- We need 80 a year: four in each of 20 hand-posed display snakes.
- The part carries the body from an up-and-down hinge to a sideways hinge.
- With x along the body, the first pin lies along Y at x = 0 and the second along Z at x = 45 mm.
- Each hinge receives a maple tongue 13.02 mm thick, rounded to 14 mm radius about its pin.
- The neighbour's nose seat has a radius of 16.5 mm about the pin. Its stops need a flat flank 16 mm from the pin axis at ±60°.
- Each pin has a 4 mm sleeve and flush heads, 8 mm across and 1.2 mm thick. One head presses on springs 2.75 mm high and a 0.5 mm shim, with 199 N.
- The outer body asks up to 1.1 N m of the first hinge; hands apply up to 3 N m.
- Used indoors through all seasons.

Two tongues at right angles call for two crossed slots in a short body. Each slot is 13 mm wide and reaches 16 mm behind its pin, 2 mm past the tongue's end. That leaves a web of 45 − 32 = 13 mm between the roots.

The web is not the only path for the load. Where the cheeks of the two forks overlap, four corner columns run past both roots. They are 9.5 mm square before their outer edges are rounded to 5 mm. I therefore choose maple with the grain lengthwise, sawn from planed squares and milled. The squares must be rift-sawn, with the growth rings at about 45° to the faces, as in the tongues. Maple swells about twice as much along the rings as across them; cut this way, both crossed slots swell in step with their tongues.

The stops fix the section at 32 mm square, and the noses follow at 16 mm radius. Counterbores 1.2 and 4.45 mm deep sink the two heads flush. The deeper one still leaves about 5 mm of cheek under the shim.

The part in FreeCAD (millimetres):

```python
"""Base link."""

import FreeCAD as App
import Part
from FreeCAD import Vector


class Pin:
    """A sleeve nut and its screw (a Chicago screw), whose flat heads are alike."""
    sleeve = 4  # the plain outside, on which the tongue turns
    head = 8
    head_t = 1.2


class Spring:
    """One DIN 2093 disc spring."""
    free = 0.6  # height, unloaded


class Pivot:  # slips at about 2 N m, and holds half of the snake level
    """One grade of friction hinge."""
    discs = 6  # in series, bought as a stack with an outer edge at each end: its travel follows the wood through the seasons
    squeeze = 0.85  # of the whole stack, set by the screw


class Link:
    width = 32  # square, and twice the radius of the noses
    span = 45  # pin to pin
    slot = 13  # the tongue is sanded to a push fit in its own fork
    root = 16  # how far the slot runs on behind the pin
    edge = 5  # radius of the outer edges


PIN_PLAY = 0.2  # pin holes over the sleeve
HEAD_PLAY = 0.3  # counterbores over the heads
CHAMFER = 0.3  # lead-in of the cheek's hole, the sleeve and the screw
FORK_LEAD = 0.8  # ramp inside each nose, which leads the snug tongue in
FORK_LEAD_SHIFT = 1.5  # the ramp's centre lies this far behind the pin, so that it runs out toward the flanks
SHIM_T = 0.5


def pin_hole():
    return Pin.sleeve + PIN_PLAY


def counterbore():
    return Pin.head + HEAD_PLAY


def stack_height():
    """Of the disc springs, as set."""
    return Pivot.discs * Spring.free - Pivot.squeeze


def spring_well():
    """Depth of the counterbore that takes the shim, the springs and the sleeve nut's head."""
    return SHIM_T + stack_height() + Pin.head_t


def fork_placements():
    """A placement on each pin: z along the pin toward the screw, x toward the nose. The pins are crossed."""
    placements = []
    for origin, x_dir, z_dir in (
        (Vector(0, 0, 0), Vector(-1, 0, 0), Vector(0, 1, 0)),
        (Vector(Link.span, 0, 0), Vector(1, 0, 0), Vector(0, 0, 1)),
    ):
        rotation = App.Rotation(x_dir, z_dir.cross(x_dir), z_dir, "ZXY")
        placements.append(App.Placement(origin, rotation))
    return placements


radius, cheek_face = Link.width / 2, Link.slot / 2
z_axis = Vector(0, 0, 1)

part = Part.makeBox(Link.span, Link.width, Link.width, Vector(0, -radius, -radius))

# round noses
nose = Part.makeCylinder(radius, Link.width, Vector(0, 0, -radius), z_axis, 180)
nose.rotate(Vector(0, 0, 0), z_axis, -90)
for fork in fork_placements():
    part = part.fuse(nose.transformed(fork.toMatrix()))
part = part.removeSplitter()

# long edges and nose edges: all but the straight ones across the link
outer_edges = [e for e in part.Edges if e.BoundBox.XLength > radius / 2]
part = part.makeFillet(Link.edge, outer_edges)

# slot, open past the nose
slot = Part.makeBox(Link.root + Link.width, 4 * radius, Link.slot,
                    Vector(-Link.root, -2 * radius, -cheek_face))

# lead-in ramps, run on past the nose
ramp = radius + FORK_LEAD_SHIFT
profile = Part.makePolygon([
    Vector(-FORK_LEAD_SHIFT, -(ramp - FORK_LEAD), cheek_face),
    Vector(-FORK_LEAD_SHIFT, -(ramp + FORK_LEAD), cheek_face),
    Vector(-FORK_LEAD_SHIFT, -(ramp + FORK_LEAD), cheek_face + 2 * FORK_LEAD),
    Vector(-FORK_LEAD_SHIFT, -(ramp - FORK_LEAD), cheek_face),
])
lead_in = Part.Face(profile).revolve(Vector(-FORK_LEAD_SHIFT, 0, 0), z_axis, 180)
lead_in_mirrored = lead_in.mirror(Vector(0, 0, 0), z_axis)

# pin hole, with room for a flush head
bore = pin_hole() / 2
hole = Part.makeCylinder(bore, Link.width, Vector(0, 0, -radius))
screw_head = Part.makeCylinder(counterbore() / 2, Pin.head_t, Vector(0, 0, radius - Pin.head_t))
nut_well = Part.makeCylinder(counterbore() / 2, spring_well(), Vector(0, 0, -radius))

# lead-in for the sleeve
sleeve_lead = Part.makeCone(bore + CHAMFER, bore, CHAMFER, Vector(0, 0, -radius + spring_well()))

for fork in fork_placements():
    for tool in (slot, lead_in, lead_in_mirrored, hole, screw_head, nut_well, sleeve_lead):
        part = part.cut(tool.transformed(fork.toMatrix()))

result = part.removeSplitter()
Part.show(result)
```
